- Small trailing roller that steadies a two-wheeled classroom robot.
- Datum: its axle, a steel pin of 4 mm diameter, 12.7 mm above the floor. The roller should end 0.2 mm short of the floor, so that the driven wheels keep the weight.
- Fork legs: inner faces 16 mm apart, and the roller mustn't rub on them.
- The fork's crown is 14 mm above the axle.
- It bears up to 8 N and turns at up to about 520 rpm.
- The caster swings round at every change of direction, so the roller has to pivot easily on the spot.
- Runs without oil on smooth floors and may not mark them.
- 20,000 a year, at the lowest price.

Polypropylene runs dry on steel, leaves no marks and is cheap to mould, so the roller needs no bush. Over the pin's 4 mm and a 15.4 mm hub, 8 N presses with only 0.13 MPa on average.

The floor gap sets the diameter: 2 × (12.7 − 0.2) = 25 mm. The tread is 13 mm wide and crowned by 0.9 mm. It touches near its middle and pivots with little scrubbing.

The hub is longer than the tread, 15.4 mm, so only its small ends can touch the legs, with 0.3 mm at each side. The bore is 4.2 mm in the middle and widens toward both ends for the mould's two pins.

Both sides are recessed to a 2.8 mm web. A solid roller would sink and cool slowly.

The mould parts round the crown. The gate sits in a 0.5 mm sink in one end of the hub, where its scar touches neither floor nor leg.

CAD program (build123d, mm):

```python
"""Roller. Origin in its middle, on the axle's centre line, which lies along z."""

from math import radians, tan
from build123d import *

FINE_DRAFT = 0.6  # degrees, in the bore
LEAD_IN = 0.3  # chamfer of the bore, and how far the recesses' walls lean
EDGE_R = 0.8  # on moulded edges that show
RUNNING = 0.2  # play of the bore on the axle, in diameter
ROLLER_D, ROLLER_W, ROLLER_CROWN = 25, 13, 0.9
ROLLER_HUB_D, ROLLER_HUB_W = 8, 15.4
ROLLER_RECESS_D, ROLLER_WEB = 18, 2.8
GATE_SINK_AT, GATE_SINK_D, GATE_SINK = 3.2, 2.2, 0.5  # in one end of the hub, for the gate's scar
AXLE_D = 4
DOWN = (Align.CENTER, Align.CENTER, Align.MAX)

r, side, hub, bore, lean = ROLLER_D / 2, ROLLER_W / 2, ROLLER_HUB_D / 2, (AXLE_D + RUNNING) / 2, LEAD_IN
half = [(r - ROLLER_CROWN, side), (ROLLER_RECESS_D / 2, side), (ROLLER_RECESS_D / 2 - lean, ROLLER_WEB / 2), (hub + lean, ROLLER_WEB / 2),
        (hub, ROLLER_HUB_W / 2), (bore + LEAD_IN, ROLLER_HUB_W / 2),
        (bore + ROLLER_HUB_W / 2 * tan(radians(FINE_DRAFT)), ROLLER_HUB_W / 2 - LEAD_IN)]
with BuildPart() as roller:
    with BuildSketch(Plane.XZ) as section:
        with BuildLine():
            ThreePointArc((r - ROLLER_CROWN, -side), (r, 0), (r - ROLLER_CROWN, side))
            Polyline(*half, (bore, 0), *[(x, -z) for x, z in reversed(half)])
        make_face()
        fillet([v for v in section.vertices() if v.X > hub + lean / 2], EDGE_R)
    revolve(axis=Axis.Z)
    with Locations((GATE_SINK_AT, 0, ROLLER_HUB_W / 2)):
        Cylinder(GATE_SINK_D / 2, GATE_SINK, align=DOWN, mode=Mode.SUBTRACT)

result = roller.part
```
